Two of these plates, 3,000 a year, stand 41 mm apart with a mower's 44 mm wide deck-lift lever between them, and lock it for transport and at 14 cutting heights. Measured from the lever's shaft, with angles above the horizontal, the lever swings from 70° (deck up) to 37°, and a sprung 14 mm cross pin in it sits at 485 mm radius when locked at 70° and at 470 mm when freed; the heights are 6.35 mm apart, set by a 10 mm hand-fitted pin against the lever's front edge, with the deck on a 160 mm arm that starts 8° above the horizontal. M10 bolts at 525 mm/74°, 345 mm/78° and 470 mm/29° hold the plates, and deck and operator press on the height pin with up to 950 N, outdoors.

Everything the plate does lies in one plane, so it is a flat laser-cut piece without folds. In 4 mm S235, 950 N on a 10 mm pin gives 24 MPa of bearing pressure, even if one plate takes it all.

A 16 mm wide arc slot at 470 mm lets the freed cross pin travel with the lever. At 70° it opens into a radial notch, 14.6 mm wide, where the pin springs out to 485 mm and locks.

The height holes need more thought. One step turns the lever by only about 2.3°, so 14 holes in one row would leave as little as 5 to 7 mm between them. I spread them over four radii, 393, 412, 431 and 450 mm, which leaves about 13 mm. The outer row still stands nearly 7 mm clear of the arc slot. The holes are 10.6 mm, for a pin that is pushed in by hand.

Both plates are alike, and powder-coated.

The part in FreeCAD (millimetres):

```python
"""Latch plate."""

from math import asin, cos, degrees, hypot, radians, sin
import FreeCAD as App
import Part
from FreeCAD import Vector


def polar(r, angle, centre=(0, 0)):
    return centre[0] + r * cos(radians(angle)), centre[1] + r * sin(radians(angle))


SHEET = 4
M10_HOLE = 11
LIFT_ARM, ARM_RISE, LIFT_SWING, LEVER_LEAN, LEVER_W = 160, 8, 33, 20, 44
ARM_TIP = polar(LIFT_ARM, ARM_RISE)
CATCH_R = 485
BUTTON_PUSH = 15
CATCH_PIN = (14, 64)
CATCH_SLOT = 14.6
SECTOR_STAYS = [polar(525, 74), polar(345, 78)]
SECTOR_TIE = polar(470, 29)
HEIGHT_STEP = 6.35
HEIGHT_STEPS = 14
HEIGHT_HOLE = 10.6
HEIGHT_RADII = (393, 412, 431, 450)


def lever_swing(k):
    """How many degrees the lift lever has turned down from its top position with the deck k steps below the top."""
    return ARM_RISE - degrees(asin((ARM_TIP[1] - k * HEIGHT_STEP) / LIFT_ARM))


def height_hole(k):
    r = HEIGHT_RADII[(k - 1) % len(HEIGHT_RADII)]
    return polar(r, 90 - LEVER_LEAN - lever_swing(k) - degrees(asin((LEVER_W / 2 + 5) / r)))


HEIGHT_HOLES = [height_hole(k + 1) for k in range(HEIGHT_STEPS)]


def vectors(points):
    return [Vector(x, 0, z) for x, z in points]


def arc(*points):
    return Part.Arc(*vectors(points)).toShape()


def line(*points):
    return Part.LineSegment(*vectors(points)).toShape()


def extruded(wire):
    return Part.Face(wire).extrude(Vector(0, -SHEET, 0))


def outline(points, r=0):
    """A polygon with corners of radius r; a third number is a corner's own radius."""
    corners = vectors([p[:2] for p in points])
    body = extruded(Part.makePolygon(corners + corners[:1]))
    for x, z, radius in ((*p, r)[:3] for p in points):
        if radius:
            edges = [e for e in body.Edges if all(hypot(v.X - x, v.Z - z) < 0.001 for v in e.Vertexes)]
            body = body.makeFillet(radius, edges)
    return body


def arc_slot(body, r, start, swing, width):
    """Cuts a round-ended slot along an arc about the origin."""
    end, middle = start + swing, start + swing / 2
    inner, outer = r - width / 2, r + width / 2
    slot = Part.Wire([
        arc(polar(inner, start), polar(inner, middle), polar(inner, end)),
        arc(polar(inner, end), polar(width / 2, end + 90, polar(r, end)), polar(outer, end)),
        arc(polar(outer, end), polar(outer, middle), polar(outer, start)),
        arc(polar(outer, start), polar(width / 2, start - 90, polar(r, start)), polar(inner, start)),
    ])
    return body.cut(extruded(slot))


def straight_slot(body, centre, length, width, angle):
    """Cuts a round-ended straight slot; length is over the ends."""
    near = polar((width - length) / 2, angle, centre)
    far = polar((length - width) / 2, angle, centre)
    near_left, near_right = polar(width / 2, angle + 90, near), polar(width / 2, angle - 90, near)
    far_left, far_right = polar(width / 2, angle + 90, far), polar(width / 2, angle - 90, far)
    slot = Part.Wire([
        line(near_right, far_right),
        arc(far_right, polar(width / 2, angle, far), far_left),
        line(far_left, near_left),
        arc(near_left, polar(-width / 2, angle, near), near_right),
    ])
    return body.cut(extruded(slot))


def drill(body, points, diameter):
    for point in vectors(points):
        body = body.cut(Part.makeCylinder(diameter / 2, SHEET, point, Vector(0, -1, 0)))
    return body


plate = outline(
    [polar(322, 82), polar(545, 76.5), polar(545, 71), (*polar(520, 57), 300), (*polar(510, 41), 300), polar(492, 26),
     polar(355, 26), (*polar(355, 55), 200)], 12)

# the catch runs here
plate = arc_slot(plate, CATCH_R - BUTTON_PUSH, 90.1 - LEVER_LEAN - LIFT_SWING, LIFT_SWING, CATCH_PIN[0] + 2)

# transport notch
plate = straight_slot(plate, polar(CATCH_R - BUTTON_PUSH / 2, 90 - LEVER_LEAN),
                      BUTTON_PUSH + CATCH_PIN[0], CATCH_SLOT, 90 - LEVER_LEAN)

plate = drill(plate, [*SECTOR_STAYS, SECTOR_TIE], M10_HOLE)
result = drill(plate, HEIGHT_HOLES, HEIGHT_HOLE)
Part.show(result)
```
